Design the rear wall of a bench machine's steel cabinet, 425 wide and 235 high, for a dry lab; we build 60 a year. Measure from the middle of the cabinet's bottom edge, at the outside rear face. The floor and side walls are 1.5 mm sheet, end 1.5 mm short of that face, and meet in bends of 3 mm outside radius. Their top flanges end 18.3 mm forward of it; behind these flanges the side walls are only 233.5 high, and their top rear corners are bevelled by 1.5 mm to clear a bend. An aluminium cover rests on top at 235 and takes M5 screws at 202 mm either side, 10 mm forward of the rear face. A wired tray, 376 wide and 145 high, must pass through from behind; it stands 12 mm up and can be raised 33 mm. A removable hatch, 416 x 190, closes the way with six M4 screws: at the middle and 200 mm either side, at heights of 30.5 and 204.5.

The wall closes the cabinet, carries the cover's rear edge and lets the tray out. It is 1.5 mm DC01 like the sheets it joins, so the corners weld evenly. It is laser-cut, bent once, TIG-welded and powder-coated.

- The opening is 384 x 158. That gives the tray 4 mm on each side. Its lower edge is at 38.5, and the raised tray at 45 clears it. A 16 mm lap remains all round under the hatch.
- Six 5.4 mm holes take M4 clinch nuts, since 1.5 mm of sheet is too thin for a thread that is used at every service.
- The top flange is 18 mm deep, which leaves a 0.3 mm seam to the side flanges and room for M5 clinch nuts at 10 mm.
- The flange's two 6.4 mm holes are drilled through a jig after welding, because welding would shift them.
- The bottom corners have a 3 mm radius to follow the cabinet's bends.

The model, in build123d:

```python
"""Rear wall.

The origin is at the cabinet's bottom, midway between its side walls and 352 mm forward of the outside rear face; y points to the rear and z up.
"""

from build123d import *

CLINCH_HOLE = {3: 4.2, 4: 5.4, 5: 6.4}
CAB_W, CAB_H, CAB_FRONT, CAB_REAR = 425, 235, -382, 352
SLOPE_RUN = 120
SHEET = 1.5
BEND_R = 1.5
FLANGE = 18
CAB_BROW = CAB_FRONT + SLOPE_RUN
WALL_X = CAB_W / 2
HATCH_W = 416
HATCH_H = 190
HATCH_LAP = 16
HATCH_SCREWS = [(x * (HATCH_W - HATCH_LAP) / 2, y * (HATCH_H - HATCH_LAP) / 2) for y in (-1, 1) for x in (-1, 0, 1)]
COVER_W = 420
COVER_L = 610
COVER_Y = (CAB_BROW + CAB_REAR) / 2
COVER_SCREWS = [(x * (COVER_W / 2 - 8), COVER_Y + y * (COVER_L / 2 - 8)) for y in (-1, 0, 1) for x in (-1, 1)]
HANG = (Align.CENTER, Align.CENTER, Align.MAX)
UP = (0, 0, 1)
REAR = (0, 1, 0)


def at(x=0, y=0, z=0, way=UP):
    """A place whose z axis points that way."""
    return Location(Plane((x, y, z), x_dir=(0, way[0], 0) if way[0] else (1, 0, 0), z_dir=way))


def level(points, z, way=UP):
    return [at(x, y, z, way) for x, y in points]


def folded(points, plane):
    """Section of a bent sheet whose outside runs through the points, turning left at each."""
    corners = [Vector(p) for p in points]
    normals = [(b - a).normalized().rotate(Axis.Z, 90) for a, b in zip(corners, corners[1:])]
    inside = [p + (m + n) * (SHEET / (1 + m.dot(n))) for p, m, n in zip(corners, normals[:1] + normals, normals + normals[-1:])]
    with BuildSketch(plane) as sketch:
        with BuildLine():
            FilletPolyline(*corners, radius=BEND_R + SHEET)
            Line(corners[-1], inside[-1])
            FilletPolyline(*reversed(inside), radius=BEND_R)
            Line(inside[0], corners[0])
        make_face()
    return sketch.sketch


def bore(d, depth, lead_in=0):
    Cylinder(d / 2, depth, align=HANG, mode=Mode.SUBTRACT)
    if lead_in:
        Cone(d / 2, d / 2 + lead_in, lead_in, align=HANG, mode=Mode.SUBTRACT)


def hatch_openings(plane):
    with BuildSketch(plane) as sketch:
        RectangleRounded(HATCH_W - 2 * HATCH_LAP, HATCH_H - 2 * HATCH_LAP, 6)
        with Locations(*HATCH_SCREWS):
            Circle(CLINCH_HOLE[4] / 2)
    return sketch.sketch


with BuildPart() as part:
    extrude(folded([(CAB_REAR, 0), (CAB_REAR, CAB_H), (CAB_REAR - FLANGE, CAB_H)], Plane.YZ), WALL_X, both=True)
    fillet(part.edges().filter_by(Axis.Y).group_by(Axis.Z)[0], BEND_R + SHEET)
    extrude(hatch_openings(Plane(at(0, CAB_REAR, CAB_H / 2, REAR))), -SHEET, mode=Mode.SUBTRACT)
    with Locations(*level(COVER_SCREWS[4:], CAB_H)):
        bore(CLINCH_HOLE[5], SHEET)

result = part.part
```
